Behind the thin film over an instrument's keys, something must back the film and hold the circuit board at the right depth. Measure from the middle of the film's upper edge, and down from its underside. The board's face lies 6 mm down; the board is 25 mm wide and 1.2 thick, with 1.5 mm holes at 10 left, 11.5 below the edge and at 10 right, 14.2 below. A display 19.5 x 8 mm is centred 5.7 below the edge. Two switch plungers, 2.4 mm across, touch the film 5 mm left and right, 14.2 below, and move 0.25 mm; the film must flex freely round them under a thumb of up to 5 N. The housing's opening is 20.2 mm wide and ends 20.1 below the edge, with lower corners of 2.1 mm radius, and the housing's inner face is about 2 mm down. Ribs in the housing press on the back of the board at its side edges, reaching 1.2 mm in. We need 30,000 a year.

One ABS moulding does both jobs. A plate 1.4 mm thick and 19.8 wide fills the opening below the display and supports the film.

Round each key it has a recess 9 mm across and 0.45 deep, so the film can bend over a wide span, and a 3 mm hole for the plunger. If all 5 N over one key reached the plate, it would carry about 16 N mm between its legs: about 19 MPa in the section left there, about half of what ABS stands.

Two legs run down beside the display to the board. They widen to the board's 25 mm behind the housing's inner face, so ribs pressing on the board from behind wedge frame and board against the wall.

Two 1.35 mm pegs pass through the board and are melted over into heads 2.3 mm across. That needs no screws. As the pegs lie at different distances from the upper edge, the board does not fit back to front. Turned half round it would still fit the pegs, but the switch plungers then miss their holes by 2.7 mm and meet the plate.

The program draws the pegs as moulded, without their heads, which would not pass the board's 1.5 mm holes. They are 3.2 mm long, so 2 mm stands out behind the board, tapering to 1.2 mm across. That is 2.6 mm³ of plastic, about what a head 0.8 mm high takes.

The part in CadQuery (millimetres):

```python
"""Display frame. Backs the film round the keys, and carries the board on two legs with pegs, drawn as moulded.
The origin is at the middle of the film's upper edge, 0.4 above its underside; y points up the film, z out toward the thumb"""

import math

import cadquery as cq

PANEL_W = 23
PANEL_L = 21.5
PANEL_R = 3.5
WINDOW_Y = -5.7
KEY_X = 5
KEY_Y = -14.2
KEYS = [(-KEY_X, KEY_Y), (KEY_X, KEY_Y)]
LEDGE = 1.4
KEY_ROOM, KEY_DEPTH = 9, 0.45  # round each key the film is free of the frame, so that it flexes lightly
LCD_H = 8
FRAME_Z, FRAME_T, FLANGE_Z = -0.4, 1.4, -2.5
TACT_H = 2.7
TACT_PIN = 2.4
TACT_L = 3.3
BOARD_W = 25
BOARD_T = 1.2
BOARD_Z = FRAME_Z - TACT_H - TACT_L
BOARD_PEG, BOARD_PEGS = 1.5, [(-10, -11.5), (10, -14.2)]


def turned(profile):
    """Revolves (diameter, height) points about the z axis."""
    points = [(d / 2, z) for d, z in profile]
    return cq.Workplane("XZ").polyline(points).close().revolve(360, (0, 0), (0, 1))


back, edge, peg, keypad = FRAME_Z - FRAME_T, PANEL_W / 2 - LEDGE - 0.2, BOARD_PEG - 0.15, WINDOW_Y - LCD_H / 2 - 0.2
end = [(peg - 0.15, -BOARD_T - 2), (0, -BOARD_T - 2)]  # melted over into a head once the board is on
front = -PANEL_L + LEDGE + 0.2

plate = (
    cq.Workplane("XY", origin=(0, front, back))
    .box(2 * edge, keypad - front, FRAME_T, centered=(True, False, False))
    .edges("|Z")
    .edges("<Y")
    .fillet(PANEL_R - LEDGE - 0.2)
)

ribs = (
    cq.Workplane("XY", origin=(0, -8.5, back))
    .pushPoints([(-edge + FRAME_T / 2, 0), (edge - FRAME_T / 2, 0)])
    .rect(FRAME_T, 15)
    .extrude(FLANGE_Z - back)
)

leg_w = BOARD_W / 2 - edge + FRAME_T
draft = (FLANGE_Z - BOARD_Z) * math.tan(math.radians(1))
leg = (
    cq.Workplane("XY", origin=((BOARD_W / 2 + edge - FRAME_T) / 2, -8.5, FLANGE_Z))
    .rect(leg_w, 15)
    .workplane(offset=BOARD_Z - FLANGE_Z)
    .rect(leg_w - 2 * draft, 15 - 2 * draft)
    .loft(ruled=True)
)

display_room = cq.Workplane("XY", origin=(0, keypad, 0)).box(2 * edge, PANEL_L, 20, centered=(True, False, True))
frame = plate.union(ribs.union(leg).union(leg.mirror("YZ")).cut(display_room))

for x, y in BOARD_PEGS:
    stake = turned([(0, 0), (peg, 0), (peg, -BOARD_T), *end])
    frame = frame.union(stake.translate((x, y, BOARD_Z)))

frame = (
    frame.copyWorkplane(cq.Workplane("XY", origin=(0, 0, FRAME_Z)))
    .pushPoints(KEYS)
    .cboreHole(TACT_PIN + 0.6, KEY_ROOM, KEY_DEPTH, FRAME_T)
)

result = frame
```
